Closing the rear of a robot joint's motor, this piece locates the shaft's floating bearing, guides the brake bolt and carries a circuit board; distances run rearward from the end face of the motor's carrier, which is 90 mm outside and 76.06 mm inside, with M3 threads on an 83 mm circle at 0°, 120° and 240°. The 20 x 32 x 7 mm bearing starts 0.5 mm inside the motor with a 1 mm wave washer behind it, a brake star turns 2.5 mm inside the motor, the board lies 18 mm behind the face on three M2.5 screws (56 mm circle, 35°, 145°, 270°), and the motor's leads leave at 215° in a 7 mm wide sleeve. The 4.45 mm brake bolt slides 24.5 mm from the axis at 180°, driven by a 14 mm solenoid with one M2.5 screw 10 mm from its own axis, and takes 1.5 N m from the star; 800 are needed a year.

Bearing, spigot and rim must share one axis, so I turn the plate from 6061-T6 and drill it afterwards. A 76.02 mm spigot, 2 mm long, centres it in the carrier and stays 0.5 mm short of the star. The bearing's bore is 32.02 mm, so the outer ring can float against its washer.

The plate is 9 mm thick because it guides the bolt. With the spigot, less a 3 mm recess that centres the solenoid, the reamed 4.5 mm hole is 8 mm long. The star pushes with 1.5 N m / 24.5 mm = 61 N, 1.5 mm beyond the hole's end, which makes about 9 MPa at its edge.

Three posts, 9 mm high, are left standing when the rear is milled back, which saves loose spacers under the board. An 8 mm slot open to the rim lets the leads drop in sideways. Four 12 mm windows take out weight where nothing is mounted.

The model, in build123d:

```python
"""Large bearing plate. The end face of the motor's carrier lies at z = -67 and rearward is -z; angles run anticlockwise, seen from the motor."""

from collections import namedtuple
from math import cos, radians, sin
from types import SimpleNamespace
from build123d import *

LEAD = 0.5
PRESS = 0.02
LARGE = SimpleNamespace(
    name="Large", core="Large", frame="Large", longer=0, shell=110, rim=100, throat=96, seat=21, screw_z=14.5, radial=(4, 12), rim_bore=84,
    screws=(45, 135, 195, 345), keys=(240, 300), key=(6, 10),
    roller=(40, 95, 15), race=68, bolts=[22.5 + 45 * k for k in range(8)], ring_pcd=83, ring_screw=(4, 40), race_pcd=56, race_screw=(4, 16),
    hub_pcd=28, hub_screw=(5, 30), dowel_pcd=31, dowel=(4, 16), hub_d=38, hub_top=16, spoke=8, spoke_end=30,
    body=90, spigot=70, cup=63.5, cup_boss=(54, 7), spline=(-29, -21), wave=9,
    ball=(20, 32, 7), ball_name="6804", preload=100, wall=(-36, -32), stator=76, stack=(-56, -43), stator_bore=46, winding=5.5, back=-67,
    bolt_r=24.5, disc=(34, 0.7, 0.9), disc_free=1.4, disc_force=340,  # disc spring: outside, thickness, fitted height; the star slips at 1.5 N m
    torque=87, peak=110, speed=150, gear="size 25", gear_grams=(130, 110, 100), motor="76 x 13, 48 V, 1.25 N m", motor_grams=(290, 100),
    roller_grams=(265, 355), scale_grams=22, windows=(12, 54, (0, 75, 110, 320)))  # they lighten the bearing plate: size, circle, angles
END_T, END_SPIGOT, POST_H, POST_D, POST_PCD, POST_ANGLES = 9, 2, 9, 7, 56, (35, 145, 270)
END_SCREW_ANGLES, LEAD_ANGLE, LEAD_SLOT = (0, 120, 240), 215, 8
WASHER_T = 1
STAR_GAP = 0.5
STAR_COLLAR = 2
BOLT_D = 4.5
MAGNET_D = 14
MAGNET_SEAT = 3
MAGNET_EAR = (10, 65)
TRIPOD = 6.35
PITCH = {2: 0.4, 2.5: 0.45, 3: 0.5, 4: 0.7, 5: 0.8, 6: 1, TRIPOD: 1.27, 8: 1.25, 12: 1, 20: 1.5}
CLEAR = {2: 2.4, 2.5: 2.9, 3: 3.4, 4: 4.5, 5: 5.5, 6: 6.6, 8: 9}
Holes = namedtuple("Holes", "places d depth kind sink counter fine", defaults=("drill", 0, None, None))


def polar(r, angle):
    return r * cos(radians(angle)), r * sin(radians(angle))


def circle_of(pcd, z, angles, down=False):
    """Places on a bolt circle."""
    return [Pos(*polar(pcd / 2, a), z) * Rot(180 * down, 0, 0) for a in angles]


def half_section(points):
    """The sketch of a round piece, from (diameter, z) points."""
    with BuildSketch(Plane.XZ) as sketch:
        with BuildLine():
            Polyline([(d / 2, z) for d, z in points], close=True)
        make_face()
    return sketch.sketch


def steps(start, *lands, inside=False, lead=LEAD):
    """The (diameter, z) line of a stepped shaft or bore from (diameter, up to z) lands, with a lead-in on each open edge."""
    line, way = [], -1 if inside else 1
    for k, (d, end) in enumerate(lands):
        rises = [way * (d - lands[i][0]) / 2 if 0 <= i < len(lands) else 2 * lead for i in (k - 1, k + 1)]
        low, high = (min(lead, max(rise, 0) * 0.6) for rise in rises)
        line += [(d - 2 * way * low, start), (d, start + low)] if low else [(d, start)]
        line += [(d, end - high), (d - 2 * way * high, end)] if high else [(d, end)]
        start = end
    return line


def turned(outside, inside=None):
    """The half section between an outside and an inside line."""
    return half_section(outside + (inside or [(0, outside[0][1]), (0, outside[-1][1])])[::-1])


def drill(*patterns):
    """Cuts hole patterns in the piece being built. Under a thread the tap drill runs on by three pitches."""
    for h in patterns:
        line = [(h.d, 0)]
        if h.sink:
            line = [(h.sink + 2, h.sink / 2), (h.sink + 2, 1), (h.d, (h.d - h.sink) / 2)]
        if h.counter:
            line = [(h.counter[0], 0), (h.counter[0], -h.counter[1]), (h.d, -h.counter[1])]
        line.append((h.d, -h.depth))
        if h.kind == "tap":
            pitch = h.fine or PITCH[h.d]
            line += [(h.d - pitch, -h.depth), (h.d - pitch, -h.depth - 3 * pitch)]
        cutter = revolve(turned(line), Axis.Z, mode=Mode.PRIVATE)
        with Locations(*h.places):
            add(cutter, mode=Mode.SUBTRACT, clean=False)


def star_z(s):
    return s.back + END_SPIGOT + STAR_GAP


def ball_seats(s):
    """The lower faces of the rear and the front bearing of the motor shaft."""
    return star_z(s) - STAR_COLLAR - s.ball[2], s.wall[1] - 2 - s.ball[2]


def lead_slot(s, bottom, top):
    """Cuts the way of the motor's leads in the piece being built."""
    with BuildSketch(Plane.XY.offset(bottom)) as slot:
        with PolarLocations(s.stator / 2 + 7, 1, LEAD_ANGLE):
            SlotOverall(22, LEAD_SLOT)
    extrude(slot.sketch, top - bottom, mode=Mode.SUBTRACT)


def bearing_plate_profile(s):
    top = s.back - END_T - POST_H
    return (steps(top, (s.body, s.back), (s.stator + PRESS, s.back + END_SPIGOT)),
            steps(top, (s.ball[1] - 3, ball_seats(s)[0] - WASHER_T), (s.ball[1] + PRESS, s.back + END_SPIGOT), inside=True))


def bearing_plate_holes(s):
    rear = s.back - END_T
    bolt, (window, pcd, angles) = circle_of(2 * s.bolt_r, rear, [180], down=True), s.windows
    return [Holes(circle_of(s.ring_pcd, rear, END_SCREW_ANGLES, down=True), CLEAR[3], END_T), Holes(circle_of(pcd, rear, angles, down=True), window, END_T + END_SPIGOT),
            Holes(circle_of(POST_PCD, rear - POST_H, POST_ANGLES, down=True), 2.5, 6, "tap"),
            Holes(bolt, BOLT_D, END_T + END_SPIGOT, "ream", counter=(MAGNET_D, MAGNET_SEAT)),
            Holes([Pos(*polar(*MAGNET_EAR)) * p for p in bolt], 2.5, 5.5, "tap")]


s = LARGE

with BuildPart() as plate:
    revolve(turned(*bearing_plate_profile(s)), Axis.Z)
    with BuildSketch(Plane.XY.offset(s.back - END_T)):
        Circle(s.body)
        with Locations(*circle_of(POST_PCD, 0, POST_ANGLES)):
            Circle(POST_D / 2 - 0.25, mode=Mode.SUBTRACT)
    extrude(amount=-POST_H, mode=Mode.SUBTRACT)
    lead_slot(s, s.back - END_T, s.back + END_SPIGOT)
    drill(*bearing_plate_holes(s))

result = plate.part
```
